The boom frame of a crop sprayer stands on the front of the deck, and this is the crosspiece at its foot. It lies on the flat deck and is held there by two M6 bolts, 203 mm to either side of the middle, which go down into threads below the deck. Two uprights of 25 mm square tube stand on top of it, 64 mm to either side. The frame and booms weigh 6.2 kg with their centre about 0.5 m above the deck, so a 3 g jolt puts 90 Nm on the foot, fore and aft or sideways. The lamps' bodies begin 237 mm from the middle. It lives in rain and spray, and 100 are wanted a year.

Between the uprights and the bolts this bar is twisted when the machine pitches and bent when it rolls. A closed section handles both, so I use 25 x 25 x 2 square tube in S235, the size of the uprights that are welded to it, sawn to 460 mm and drilled in a jig.

Pitching puts 45 Nm of twist into each end: 45,000 / (2 x 23² x 2) = 21 MPa. Rolling loads the bolts with 222 N each, which bends the bar at the uprights with 31 Nm, about 25 MPa.

The bolt holes are 6.6 mm through top and bottom. A bolt pulled tight would crush the hollow tube, so a sleeve has to stand inside around it. The ends stay open for that, and the holes are only 27 mm from them, within easy reach. There is also a 5 mm hole in the middle of the top.

CAD program (FreeCAD, mm):

```python
"""Foot bar, drawn along z with its middle at the origin: +x is up and -y is the machine's front."""

import FreeCAD as App
import Part
from FreeCAD import Vector

BOTH = (1, -1)
CLEAR = {3: 3.4, 4: 4.5, 5: 5.5, 6: 6.6, 8: 9, 10: 11, 16: 17}  # ISO 273 medium, but fine for M16
TUBE = 25
TUBE_T = 2
TUBE_R = 2.5
FOOT_L = 460
FOOT_BOLT_X = 203
FORE = Vector(0, -1, 0)
AFT = Vector(0, 1, 0)


def holes(shape, points, d, depth, way):
    """Holes that start at the points."""
    return shape.cut([Part.makeCylinder(d / 2, depth, p, way) for p in points])


def rounded_bar(w, h, r, z0, z1):
    bar = Part.makeBox(w, h, z1 - z0, Vector(-w / 2, -h / 2, z0))
    return bar.makeFillet(r, [e for e in bar.Edges if e.BoundBox.ZLength > 1])


def square_tube(w, h, wall, r, z0, z1):
    outer = rounded_bar(w, h, r, z0, z1)
    inner = rounded_bar(w - 2 * wall, h - 2 * wall, r - wall, z0, z1)
    return outer.cut(inner)


FOOT_HOLES = [(s * FOOT_BOLT_X, CLEAR[6], "both") for s in BOTH] + [(0, 5, "top")]


def hole_line(z, how):
    """Mouth, way and depth of a hole in a square tube."""
    return {"face": (Vector(0, -TUBE / 2, z), AFT, TUBE),
            "back": (Vector(0, TUBE / 2, z), FORE, TUBE_T + 1),
            "top": (Vector(TUBE / 2, 0, z), Vector(-1, 0, 0), TUBE_T + 1),
            "both": (Vector(TUBE / 2, 0, z), Vector(-1, 0, 0), TUBE)}[how]


z0 = -FOOT_L / 2
z1 = FOOT_L / 2
drilled = FOOT_HOLES

p = square_tube(TUBE, TUBE, TUBE_T, TUBE_R, z0, z1)
for z, d, how in drilled:
    mouth, way, depth = hole_line(z, how)
    p = holes(p, [mouth], d, depth, way)

result = p
Part.show(result)
```
